Between a lamp's sealed light room and its wiring chamber stands a partition, one at each end and 10,000 a year, which presses a rubber pad onto the housing's end and holds the pad's gap at 6.3 mm. In y from the centre plane and h from the back of the end caps, 4.2 mm tapping screws go into the housing at (±14.5, 16) and (±46.5, 38.5); the end cap's M4 screws arrive at (±32, 12.5) and (±43, 50), and its stop faces lie 22 mm from the housing's end. Also to be carried are, at the cable's end only, a terminal block on M3 screws at (±22, 66), an M4 earth screw near (-30, 34) and a grommet for a 12 mm hole in a 4 mm panel at (0, 30), and at both ends a 4 mm wide sponge gasket round the rim, inside a skirt with half-corners (43.8, 2), (60, 30.6), (61, 49.5), (44.6, 79.3), (24.7, 86) that narrows by 2.5° a side.

So many bosses on both faces of one plate, 10,000 times a year, call for die casting. A380 aluminium also carries the earth path. The plate is 4 mm thick, as the grommet needs, with its outline 1 mm inside the skirt's mouth.

On the housing side, four stops 6.3 mm long pass through the pad and meet metal, so screw torque can't over-squeeze the rubber. On the other side, four posts rise 11.7 mm to the cap's stop faces. Their M4 holes are 12.5 mm deep and end blind, 3.2 mm short of the back.

A rib 4 mm high runs round the face. It stiffens the plate and locates the gasket, leaving a 4 mm rim outside it. A 1.5 mm plinth and a 3 mm boss give the terminal block and earth lug flat seats. Posts, stops and rib have 3° of draft, and the roots are rounded by 0.8 mm, but for the two posts at h 12.5. These run into the rib, which would leave sharp notches beside them, so the rib swells to 10.8 mm across round each one. The swellings meet floor and rib with the same 0.8 mm, but the posts' own roots, on top of the rib, have 0.5 mm, as its outer edge is only 0.55 mm from the post.

The model, in CadQuery:

```python
"""Inner plate.

x is the brief's y, and y its h. z runs toward the cap from the plate's back, 6.3 mm from the housing's end.
"""

from math import radians, tan
import cadquery as cq

HALF_WIDTH, HEIGHT = 63, 88
CORNERS = [(45, 0), (62, 30), (HALF_WIDTH, 50), (46, 81), (25, HEIGHT)]  # one side of the cap's outside at its mouth, 2 mm outside the skirt's corners
CORNER_RADII, LEAST_RADIUS = [5, 12, 12, 12, 15], 2.5
INSET = 3  # body, pads and inner plates lie so far inside the cap's outline
WEB = 2
PORTS = [(14.5, 16), (46.5, 38.5)]
PAD_GAP = 6.3
PLATE, RIB_INSET, RIB_HEIGHT, BOSS_DRAFT, CAST_RADIUS = 4, 7.2, 4, 3, 0.8
BOSS_D, STOP_HOLE, POST_D, POST_THREAD, POST_DRILL = 9, 6, 9.5, 10.5, 12.5
SWELL_D, RIB_TOP_RADIUS = 10.8, 0.5  # the rib's outer edge is only 0.55 from the lower posts
WIRE_H = 30
WINDOW_D = 12
TERMINAL_H = 66
TERMINAL_FIXING = 44
PLINTH = 1.5
TERMINAL_DEPTH = 16
TERMINAL_SCREWS = [(TERMINAL_FIXING / 2, TERMINAL_H), (-TERMINAL_FIXING / 2, TERMINAL_H)]
EARTH_AT, EARTH_BOSS = (-30, 34), 3
CAP_LENGTH = 42
LAP = 4
WELLS = [(32, 12.5), (43, 50)]
WELL_DEPTH = 13
WELL_FLOOR = 3
POST_TOP = CAP_LENGTH - WELL_DEPTH - WELL_FLOOR - LAP - PAD_GAP
M4_CORE = 3.3


def both_sides(half):
    """The places of one side, then their mirror images, in order round the section."""
    return [*half, *((-y, h) for y, h in reversed(half))]


def outline(inset, radii=CORNER_RADII):
    """The faceted section, so far inside the cap's outline."""
    section = cq.Wire.makePolygon(both_sides(CORNERS), close=True).offset2D(-inset, "intersection")[0]
    for corner, radius in zip(both_sides(CORNERS), radii + radii[::-1]):
        nearest = min(section.Vertices(), key=lambda v: (v.Center() - cq.Vector(*corner)).Length)
        section = section.fillet2D(max(radius - inset, LEAST_RADIUS), [nearest])
    return cq.Workplane(obj=section).toPending()


def flat_at(part, z):
    """The largest flat face of a part at that height."""
    flats = [f for f in part.faces("|Z").vals() if abs(f.Center().z - z) < 0.01]
    return max(flats, key=lambda f: f.Area())


def roots_at(part, z):
    """The edges at which free-standing bosses meet that face."""
    return [edge for wire in flat_at(part, z).innerWires() for edge in wire.Edges()]


def pins(places, d, z, height):
    """Round bosses or cored holes that are d across at z and narrow by their draft."""
    pin = cq.Solid.makeCone(
        d / 2,
        d / 2 - abs(height) * tan(radians(BOSS_DRAFT)),
        abs(height),
        cq.Vector(0, 0, 0),
        cq.Vector(0, 0, 1 if height > 0 else -1),
    )
    return cq.Workplane(origin=(0, 0, z)).pushPoints(places).eachpoint(lambda loc: pin.moved(loc))


plate = outline(INSET).extrude(PLATE, taper=BOSS_DRAFT)
# The rib stiffens the plate and locates the gasket
rib = outline(RIB_INSET).extrude(RIB_HEIGHT, taper=BOSS_DRAFT)
plate = plate.union(rib.translate((0, 0, PLATE)))
plate = plate.newObject(roots_at(plate, PLATE)).fillet(CAST_RADIUS)
# The lower posts stand on the rib, which swells round them to make room for their roots
plate = plate.union(pins(both_sides(WELLS[:1]), POST_D, PLATE, POST_TOP - PLATE))
plate = plate.newObject(roots_at(plate, PLATE + RIB_HEIGHT)).fillet(RIB_TOP_RADIUS)
pocket = outline(RIB_INSET + WEB).extrude(RIB_HEIGHT, taper=BOSS_DRAFT).mirror("XY")
pocket = pocket.translate((0, 0, PLATE + RIB_HEIGHT))
plate = plate.cut(pocket.cut(pins(both_sides(WELLS[:1]), SWELL_D, PLATE, RIB_HEIGHT)))
# The upright notches beside the swellings are rounded together with the floor's edge
reach = WELLS[0][0] + SWELL_D / 2
notches = plate.edges(
    cq.selectors.BoxSelector((-reach, 0, PLATE + 1), (reach, RIB_INSET + WEB + 1, PLATE + RIB_HEIGHT - 1))
).vals()
plate = plate.newObject(flat_at(plate, PLATE).Edges() + notches).fillet(CAST_RADIUS)

# The upper posts for the cap, a plinth for the terminal block and the earth boss
plinth = (
    cq.Workplane(origin=(0, TERMINAL_H, PLATE))
    .placeSketch(cq.Sketch().rect(TERMINAL_FIXING + BOSS_D, TERMINAL_DEPTH).vertices().fillet(3))
    .extrude(PLINTH, taper=BOSS_DRAFT)
)
plate = (
    plate.union(pins(both_sides(WELLS[1:]), POST_D, PLATE, POST_TOP - PLATE))
    .union(plinth)
    .union(pins([EARTH_AT], BOSS_D, PLATE, EARTH_BOSS))
)
plate = plate.newObject(roots_at(plate, PLATE)).fillet(CAST_RADIUS)

# Stops pass through the pad and meet the body's ports
plate = plate.union(pins(both_sides(PORTS), BOSS_D, 0, -PAD_GAP))
plate = plate.newObject(roots_at(plate, 0)).fillet(CAST_RADIUS)
plate = plate.cut(pins(both_sides(PORTS), STOP_HOLE, -PAD_GAP, PAD_GAP + PLATE))
plate = plate.cut(pins([(0, WIRE_H)], WINDOW_D, PLATE, -PLATE))

plate = (
    plate.copyWorkplane(cq.Workplane(origin=(0, 0, POST_TOP)))
    .pushPoints(both_sides(WELLS))
    .hole(4, POST_THREAD)
    .pushPoints(both_sides(WELLS))
    .hole(M4_CORE, POST_DRILL)
    .pushPoints(TERMINAL_SCREWS)
    .hole(3)
    .pushPoints([EARTH_AT])
    .hole(4)
)

result = plate
```
